Floor plate that carries a toy robot's drive, sensors and switch. X forward, Y left, Z up from the floor at the body's middle; mm.

- Body: oval inside, 42.6 × 40. Forks at y ±11.1, front and rear, grip z 5.8 to 7.15. A 1.2 wide rib at y 7 reaches in to x −19.
- Gearbox: hangs through at x −13.0 to 6.1, y ±5, and x −11.0 to −1.0, y ±6.8. Its feet stand at z 7.0, with 1.7 screws from below at (1.5, ±7.8).
- Tyres: 12 × 3.4, centred at (−6, ±11.7), z 6. Their axles run in 3.8 bearings and, with the wheels' 3.2 hubs, reach out to y ±14.5.
- Motors: 6 across, ends at (6.5, ±12.9), z 12.2; must not slide out.
- Skids: 6.8 at (10.4, ±9.8). Sensor tubes: 4.9 at (16.5, 0), 5.6 at (15, ±7), with 2.9 webs to the skids.
- Sensor board: underside z 8.15, 1.7 × 6 screw at (12.4, −1).
- Switch: 3.7 × 8.6, x −17.4, knob down.
- Limit backward tipping to 5°.
- Hand load 70 N; 200,000 yearly.

Nearly everything here either sits on the plate or passes through it, so a flat ABS injection moulding with windows does the work of several brackets.

The plate is 1.2 mm thick and slides into the body's forks with 0.15 mm of play. A notch for the rear rib lets it in one way round. The wheel windows leave 0.45 mm round each tyre.

The switch presses into a walled pocket 0.06 mm smaller than its body. A post stands about 0.15 mm behind each motor and keeps it from working out. The sensor board's screw gets a boss that reaches below the plate, because 6 mm of screw needs more depth than the plate has.

Two rounded heels at x −15.2 stop 0.7 mm above the floor. They lie 9.2 mm behind the axle, so the robot tips back about 4° before they touch. How the thin plate takes a 70 N push is to be tested.

CAD program (CadQuery, mm):

```python
"""Chassis."""

import cadquery as cq
from math import cos, radians, sin

SIDES = (-1, 1)  # right, left
WALL = 1.3
DRAFT = 1.0
SCREW_L = 6
SCREW_PILOT = 1.3
SCREW_CLEAR = 2.0
BASE_LENGTH, BASE_WIDTH, BASE_FULLNESS = 45.2, 42.6, 2.3
BOSS_D = 3.6
SKID_X = 10.4
SKID_Y = 9.8
SKID_D = 6.8
CHASSIS_Z, CHASSIS_T, SHROUD_T = 5.8, 1.2, 1.15
DECK_Z = CHASSIS_Z + CHASSIS_T
CHASSIS_KEY = (19.0, 7.0)  # a rib in the rear half and a notch, so that it fits one way round
HEEL_X, HEEL_Y, HEEL_D, HEEL_CLEAR = -15.2, 8.2, 3.2, 0.7
EMITTER, RECEIVERS = (16.5, 0), [(15.0, s * 7.0) for s in SIDES]  # they straddle the line on the floor, 10 wide, that the robot follows
TUBE_D = 4.9
SENSOR_SCREW = (12.4, -1.0)
RECEIVER_TUBE_D = 5.6
SWITCH_X = -17.4
SWITCH_BODY = (3.7, 8.6, 3.5)
SWITCH_KNOB = 1.5
SWITCH_TRAVEL = 2.0
MODULE = 0.3
MOTOR_TEETH, FIRST_TEETH, SECOND_TEETH, PINION_TEETH, OUTPUT_TEETH = 9, 34, 38, 10, 24
TYRE_D = 12
TYRE_W = 3.4
WHEEL_Y = 10.0
AXLE_X = -6
AXLE_Y = 3.9
AXLE_L = 10.6
MOTOR_L = 10
MOTOR_Y = 2.9
CASE_WALL = 1.0
CASE_Y = 4.0
BAY_Y = 5.8
MOUNT_X = 1.5
MOUNT_Y = 7.8
MOTOR_POST = (3.0, 1.5, 3.8)
BOARD_T = 1.0
SENSOR_BOARD_Z = DECK_Z + SHROUD_T


def toward(start, length, angle):
    return start[0] + length * cos(radians(angle)), start[1] + length * sin(radians(angle))


def centres(teeth, other):
    return MODULE * (teeth + other) / 2


STAGE_ANGLES = (102, 0, 11)
AXLE = (AXLE_X, TYRE_D / 2)
SECOND_PIN = toward(AXLE, centres(OUTPUT_TEETH, PINION_TEETH), STAGE_ANGLES[0])
FIRST_PIN = toward(SECOND_PIN, centres(SECOND_TEETH, PINION_TEETH), STAGE_ANGLES[1])
MOTOR = toward(FIRST_PIN, centres(FIRST_TEETH, MOTOR_TEETH), STAGE_ANGLES[2])


def rounded_blocks(z, points, length, width, height, radius):
    """Upright blocks with rounded corners, centred on the points."""
    plane = cq.Workplane("XY", origin=(0, 0, z))
    return plane.pushPoints(points).rect(length, width).extrude(height).edges("|Z").fillet(radius)


def base_points(inset, angles):
    a, b, power = BASE_LENGTH / 2 - inset, BASE_WIDTH / 2 - inset, BASE_FULLNESS
    reach = lambda t: (abs(cos(t) / a) ** power + abs(sin(t) / b) ** power) ** (-1 / power)
    return [toward((0, 0), reach(radians(angle)), angle) for angle in angles]


def skids():
    return [(SKID_X, side * SKID_Y) for side in SIDES]


(depth, length, _), gap = SWITCH_BODY, 0.35
boss_low = SENSOR_BOARD_Z + BOARD_T - SCREW_L - 0.2

# windows for the gearbox, its axle bearings and the wheels
wheel_windows = rounded_blocks(
    CHASSIS_Z,
    [(AXLE_X, side * (WHEEL_Y + TYRE_W / 2)) for side in SIDES],
    TYRE_D + 2 * gap + 0.2,
    TYRE_W + 2 * gap + 0.2,
    CHASSIS_T,
    0.5,
)
gearbox_window = rounded_blocks(
    CHASSIS_Z, [(AXLE_X + 2.5, 0)], 20.6, 2 * (CASE_Y + CASE_WALL + 0.15), CHASSIS_T, 0.5
)
chassis = (
    cq.Workplane("XY", origin=(0, 0, CHASSIS_Z))
    .spline(base_points(WALL + 0.15, range(0, 360, 15)), periodic=True, makeWire=True)
    .extrude(CHASSIS_T)
    .pushPoints([(AXLE_X - 0.3, 0)])
    .rect(10.8, 2 * (BAY_Y + CASE_WALL + 0.2))
    .cutBlind(CHASSIS_T)
    .pushPoints([(AXLE_X, 0)])
    .rect(4.4, 2 * (AXLE_Y + AXLE_L + gap))
    .cutBlind(CHASSIS_T)
    .cut(wheel_windows)
    .cut(gearbox_window)
    .pushPoints(skids())
    .circle(SKID_D / 2 + 0.1)
    .cutBlind(CHASSIS_T)
    .pushPoints([EMITTER])
    .circle(TUBE_D / 2 + 0.1)
    .cutBlind(CHASSIS_T)
    .pushPoints(RECEIVERS)
    .circle(RECEIVER_TUBE_D / 2 + 0.1)
    .cutBlind(CHASSIS_T)
    .pushPoints([(MOUNT_X, side * MOUNT_Y) for side in SIDES])
    .circle(SCREW_CLEAR / 2)
    .cutBlind(CHASSIS_T)
    .pushPoints([(SWITCH_X, 0)])
    .rect(SWITCH_KNOB + 0.5, SWITCH_KNOB + SWITCH_TRAVEL + 0.5)
    .cutBlind(CHASSIS_T)
    .pushPoints([(-CHASSIS_KEY[0] + 0.15 - 3 / 2, CHASSIS_KEY[1])])
    .rect(3, 1.6)
    .cutBlind(CHASSIS_T)
)

# the switch's pocket
pocket = rounded_blocks(DECK_Z, [(SWITCH_X, 0)], depth + 2.3, length + 2.3, 2.2, 1.2).cut(
    cq.Workplane("XY", origin=(SWITCH_X, 0, DECK_Z)).rect(depth - 0.06, length - 0.06).extrude(2.2)
)
chassis = chassis.union(pocket)

# a post behind each motor keeps it in its sleeve
for side in SIDES:
    post_y = side * (MOTOR_Y + MOTOR_L + 0.1 + MOTOR_POST[1] / 2)
    post = (
        cq.Workplane("XY", origin=(MOTOR[0] - 0.6, post_y, DECK_Z))
        .rect(*MOTOR_POST[:2])
        .extrude(MOTOR_POST[2], taper=DRAFT)
    )
    chassis = chassis.union(post)

# the sensor board's screw boss
boss_top = (
    cq.Workplane("XY", origin=(*SENSOR_SCREW, DECK_Z))
    .circle((BOSS_D - 0.4) / 2)
    .extrude(SENSOR_BOARD_Z - DECK_Z)
)
boss = cq.Solid.makeCone(
    (BOSS_D - 0.5) / 2, (BOSS_D - 0.4) / 2, CHASSIS_Z - boss_low, cq.Vector(*SENSOR_SCREW, boss_low)
)
pilot = cq.Solid.makeCone(
    (SCREW_PILOT - 0.06) / 2,
    (SCREW_PILOT + 0.04) / 2,
    SENSOR_BOARD_Z - boss_low,
    cq.Vector(*SENSOR_SCREW, boss_low),
)
chassis = chassis.union(boss_top).union(cq.Workplane(obj=boss)).cut(cq.Workplane(obj=pilot))

heel_profile = (
    cq.Sketch()
    .polygon(
        [
            (0, HEEL_CLEAR),
            (HEEL_D / 2 - 0.2, HEEL_CLEAR),
            (HEEL_D / 2, CHASSIS_Z),
            (0, CHASSIS_Z),
            (0, HEEL_CLEAR),
        ]
    )
    .vertices(cq.selectors.NearestToPointSelector((HEEL_D / 2 - 0.2, HEEL_CLEAR, 0)))
    .fillet(1.2)
)
heel = cq.Workplane("XZ").placeSketch(heel_profile).revolve(360, (0, 0, 0), (0, 1, 0))
for side in SIDES:
    chassis = chassis.union(heel.translate((HEEL_X, side * HEEL_Y, 0)))

result = chassis
```
